- The body's half of a coupling for a removable rotor arm. Distances run inward from its outer face.
- Bonded into a thin round stub of 42.8 mm bore that ends at 13 mm; four M3 screws enter radially at 26 mm, each 45 degrees off the vertical. Inside, from 35 mm on, a rib forks round it with a 37.6 mm gap.
- Takes the arm's 35 mm pilot, 40 mm long. An O-ring on the pilot, 32 x 1.5, seals against the bore at 5 mm. A hand collar, 52 mm across with an M46 x 1.5 thread, pulls the arm against the face.
- A 2.5 mm key pin points in from below at 27 mm. A second such pin, at 70, 90, 110 or 160 degrees from it, admits only the arm for that corner.
- A connector of 22 x 10 mm floats 0.8 mm each way at the inner end, under a cap held by two M2 screws 30.6 mm apart. The connector's long side stands upright, and the two screws lie level, one on each side.
- Load: 59 N at 265 mm beyond the face. An O-ring, 44 x 1.5, brakes the collar.
- 600 a year for all corners.

The joint carries 59 N x 265 mm = 15.6 N m, again and again, and must not wear loose. I turn it from thick 7075-T6 tube in two chuckings and anodise it.

The pilot needs support only near its ends, so the 35 mm bore keeps a land at the mouth and a longer one from 23.5 mm in. About 600 N acts on each. Between them the bore opens to 40.7 mm to save weight. The wall returns to 3.75 mm before the M3 screws, which need the thread.

A 49 mm flange stops the socket on the stub's end, and a 44 mm groove behind the thread holds the braking O-ring. The inner tail shrinks to 37.4 mm to enter the rib's fork, and its 26 mm hole lets the connector float.

Every socket is drilled for the key and all four code positions. One part serves every corner, and the pin fitted decides which arm goes in.

The model, in OpenSCAD:

```openscad
/*
Arm socket. Its outer face is at z = 0 and z points out along the arm, so inward is negative; x points down, toward the key pin.

COUPLING_AT, STUB_END and STUB_SCREW_AT count from the middle of the aircraft.
*/

$fn = 192;

ROUND_GLUE = 0.15;
WALL = 0.6;
STUB_END = 322;
STUB_R = 22;
COUPLING_AT = 335;
THREAD_D = 46;
THREAD_L = 8.5;
PILOT_D = 35;
SOCKET_L = 45;
SOCKET_BORE_L = 42;
SOCKET_SEAT_L = 31;
SOCKET_SHOULDER = COUPLING_AT - STUB_END;
SOCKET_SEAT_D = 2 * (STUB_R - WALL - ROUND_GLUE);
SOCKET_TAIL_D = 37.4;
SOCKET_FLANGE_D = 49;
SOCKET_FLANGE_T = 2;
SOCKET_RELIEF_D = 44;
SOCKET_RECESS_D = 40.7;
SOCKET_RECESS = [7.5, 22.5];  // the pilot bears on a land at each end; between them the socket is hollowed
SOCKET_LEAD_IN = 1;
KEY_AT = 27;
KEY_SEAT_D = 2.48;
CODE_ANGLES = [70, 90, 110, 160];  // from the key pin underneath to the code pin: each arm goes in at its own corner only
FLOAT_BORE_D = 26;
CAP_SCREWS = [[0, -15.3], [0, 15.3]];
STUB_SCREW_AT = 309;
RADIAL_SCREW_ANGLES = [45, 135, 225, 315];
CHAMFER = 0.5;
eps = 0.01;

bore = PILOT_D / 2;
seat = SOCKET_SEAT_D / 2;
tail = SOCKET_TAIL_D / 2;
thread = THREAD_D / 2;
flange = SOCKET_FLANGE_T - SOCKET_SHOULDER;
recess = SOCKET_RECESS_D / 2;
near = SOCKET_RECESS[0];
far = SOCKET_RECESS[1];

// A frame beside the z axis, its own z pointing out.
module spoke(along, radius, angle = 0) {
    rotate([0, 0, angle])
        translate([radius, 0, along])
            rotate([0, 90, 0])
                children();
}

module hole(d, depth) {
    translate([0, 0, -depth])
        cylinder(d = d, h = depth + eps);
}

module body() {
    rotate_extrude()
        polygon([
            [bore + CHAMFER, 0],
            [bore, -3 * CHAMFER],
            [bore, -near],
            [recess, -near],
            [recess, -far],
            [bore + SOCKET_LEAD_IN, -far],
            [bore, -far - SOCKET_LEAD_IN],
            [bore, -SOCKET_BORE_L],
            [FLOAT_BORE_D / 2, -SOCKET_BORE_L],
            [FLOAT_BORE_D / 2, CHAMFER - SOCKET_L],
            [FLOAT_BORE_D / 2 + CHAMFER, -SOCKET_L],
            [tail - CHAMFER, -SOCKET_L],
            [tail, CHAMFER - SOCKET_L],
            [tail, tail - seat - SOCKET_SEAT_L],
            [seat, -SOCKET_SEAT_L],
            [seat, -SOCKET_SHOULDER],
            [SOCKET_FLANGE_D / 2, -SOCKET_SHOULDER],
            [SOCKET_FLANGE_D / 2, flange],
            [SOCKET_RELIEF_D / 2, flange],
            [SOCKET_RELIEF_D / 2, -THREAD_L],
            [thread, -THREAD_L],
            [thread, -1],
            [thread - 1, 0]
        ]);
}

difference() {
    body();

    for (angle = RADIAL_SCREW_ANGLES)
        spoke(STUB_SCREW_AT - COUPLING_AT, seat, angle)
            hole(3, 5);

    for (angle = concat([0], CODE_ANGLES))
        spoke(-KEY_AT, seat, angle)
            hole(KEY_SEAT_D, 5);

    for (at = CAP_SCREWS)
        translate([at[0], at[1], -SOCKET_L - eps])
            cylinder(d = 2, h = SOCKET_L - SOCKET_BORE_L + 2 * eps);
}
```
